When a drone comes down in long grass, a buzzer helps its crew find it, and this bracket holds that buzzer under the tail plate. Taking the midpoint between its two M3 screws as datum, on the plate's flat underside, the screws come down through the plate at x ±17 and reach 5 mm below it, and the plate ends 5 mm behind them. The button head of the GPS mast's M3 screw, 5.7 mm across, hangs 1.65 mm below the plate, 5 mm ahead of the datum. The buzzer is 9 mm in diameter and 4.2 mm high, weighs 1 g, has a 1.2 mm lead on its back and must sound downward; battery plugs are drawn out beneath, with their tops 7.5 mm under the plate, and fifty brackets a year are enough.

Height decides the shape, because the plugs leave 7.5 mm. The bracket is 6.5 mm high and lies flat, 42 × 12 mm, with its rear edge flush with the plate's end.

The buzzer drops in from above, into a 9.4 mm bore that leaves 0.2 mm all round for glue. It rests on a lip 0.8 mm thick, and a 6 mm opening in the lip lets the sound out downward. Its back then stands 5 mm up. The middle 26 mm of the top is cut down by 2 mm, which gives the 1.2 mm lead a way out under the plate and clears the mast screw's head by 0.35 mm. The buzzer sits 8.5 mm to one side of the middle, 2 mm clear of that head, because its back would touch it there.

The ends keep their full height and bear on the plate. Their 4 mm holes take melted-in M3 inserts, because threads cut straight into nylon wear when the screws are removed. PA12 powder printing makes the stepped bore and thin lip without a mould.

The model, in build123d:

```python
"""Buzzer bracket. Lies flat under the end of the tail plate, above the way of the battery plugs.
z = 0 is the bracket's underside, 6.5 mm below the plate's; +y points to the rear."""

from build123d import *

GLUE_GAP = 0.2
BUZZER_SCREW = (17, 170)
HIGH = (Align.CENTER, Align.CENTER, Align.MAX)


def two(x, y):
    return [(x, y), (-x, y)]


BRACKET_H = 6.5
BRACKET_RELIEF = (26, 2)
BUZZER_AT = (-8.5, -1)
BUZZER_D = 9
BUZZER_LIP = 0.8

with BuildPart() as part:
    with BuildSketch():
        with Locations((0, BUZZER_AT[1])):
            RectangleRounded(2 * BUZZER_SCREW[0] + 8, 12, 3.5)
    extrude(amount=BRACKET_H)
    with Locations((0, 0, BRACKET_H)):
        Box(BRACKET_RELIEF[0], 20, BRACKET_RELIEF[1], align=HIGH, mode=Mode.SUBTRACT)
    with Locations(*two(BUZZER_SCREW[0], 0)):
        Hole(4 / 2)
    with Locations((*BUZZER_AT, BRACKET_H)):
        CounterBoreHole(6 / 2, BUZZER_D / 2 + GLUE_GAP, BRACKET_H - BUZZER_LIP)

result = part.part
```
